A crossbar on a rover's body balances its two sides. This is one of its two arms. Distances run outward from the bar's axle.

- Hub: a round socket for 34.9 mm bar, from 40 to 118, with two upright M6 screws through it at 54 and 76.
- Rod end at the tip: ball centred at 510, 14 wide, bore 10, held by an M10 screw along the arm. Its eye is 28 across and 10.5 wide and tilts up to 11°.
- The rocker's wall is at 527.
- The rod end pushes up or down with 1.9 kN, reversing on rough ground.
- Four a year.

Bending at the socket's mouth sizes the arm: 1.9 kN × (510 - 118) mm = 745 N m. On a diameter of 34.9 mm that is about 180 MPa. The load reverses, so fatigue decides: over a long life 6061 stands about 95 MPa and 7075 about 160 MPa, though drawn 7075 bar yields near 500 MPa. An arm in 7075 is therefore at least 20 MPa short and can crack at the socket's mouth. So the arm is 42CrMo4 bar of the same diameter, bought quenched and tempered to 1000 MPa and ground free of soft skin. That stands about 450 MPa, and still 225 MPa if fretting in the socket halves it. The arm weighs 3.3 kg, against 1.2 kg in 7075, and is painted outside the socket against rust. The tip's face stays bare, since paint under the ball would let the screw work loose.

The bar keeps its stock surface over most of its length. Only the ends are turned: the inner one by 0.06 mm, for a close fit in the socket, and the outer one to a cone. The two cross holes lie inside the socket, where the bending moment has already fallen: at 76 it is about 745 × (76 - 40) / (118 - 40) = 344 N m, or 83 MPa on the plain bar. But the holes open at the bar's top and bottom, where bending is worst, and their edges see about three times that, some 250 MPa. This too is beyond 7075. The steel's 450 MPa covers it, but the 225 MPa left where the socket frets the bar does not. So the holes' edges are also rounded by 1 mm, which keeps the socket off them: where it then touches, the stress is down to about twice the plain bending, some 170 MPa.

The cone runs over the last 36 mm, down to 14 mm across. A full-width end would touch the eye at 11° of tilt. The tip ends at 503, against the ball's face, and has an M10 thread 20 mm deep.

The part in CadQuery (millimetres):

```python
"""Bar arm, of ground 42CrMo4 bar, quenched and tempered to 1000 MPa."""

import cadquery as cq

PITCH = {3: 0.5, 4: 0.7, 5: 0.8, 6: 1, 8: 1.25, 10: 1.5, 12: 1.75, 16: 2}
CLEAR = {3: 3.4, 4: 4.5, 5: 5.5, 6: 6.6, 8: 9, 10: 11}
LINK_X = 510
ARM_THREAD = 20
BAR_D, BAR_HUB, BAR_SOCKET, BAR_SCREW_X, BAR_CONE = 34.925, (236, 44, 56), 40, (54, 76), 36
ROD_W = 14
ROD_SEAT = 14
HOLE_ROUND = 1  # keeps the socket off the cross holes' edges
ARM_END = LINK_X - ROD_W / 2
BAR_ARM = [(0, BAR_SOCKET), (BAR_D - 0.06, BAR_SOCKET), (BAR_D - 0.06, BAR_HUB[0] / 2 + 2), (BAR_D, BAR_HUB[0] / 2 + 2), (BAR_D, ARM_END - BAR_CONE), (ROD_SEAT, ARM_END), (0, ARM_END)]


def tap_drill(d):
    return round(d - PITCH[d] + 0.01, 1)


cross_holes = (
    cq.Workplane("YZ")
    .pushPoints([(0, z) for z in BAR_SCREW_X])
    .circle(CLEAR[6] / 2)
    .extrude(BAR_D, both=True)
)

arm = (
    cq.Workplane("YZ")  # so that the surface's seam passes beside the cross holes
    .polyline([(d / 2, z) for d, z in BAR_ARM])
    .close()
    .revolve(360, (0, 0, 0), (0, 1, 0))
    .faces("<Z")
    .edges()
    .chamfer(1)
    # a blind thread, with the tap drill running on two pitches beyond it
    .faces(">Z")
    .workplane(origin=(0, 0, ARM_END))
    .cboreHole(tap_drill(10), 10, ARM_THREAD, depth=ARM_THREAD + 2 * PITCH[10])
    .cut(cross_holes)
    .edges("%BSPLINE")  # only the cross holes' edges are neither lines nor circles
    .fillet(HOLE_ROUND)
)

result = arm
```
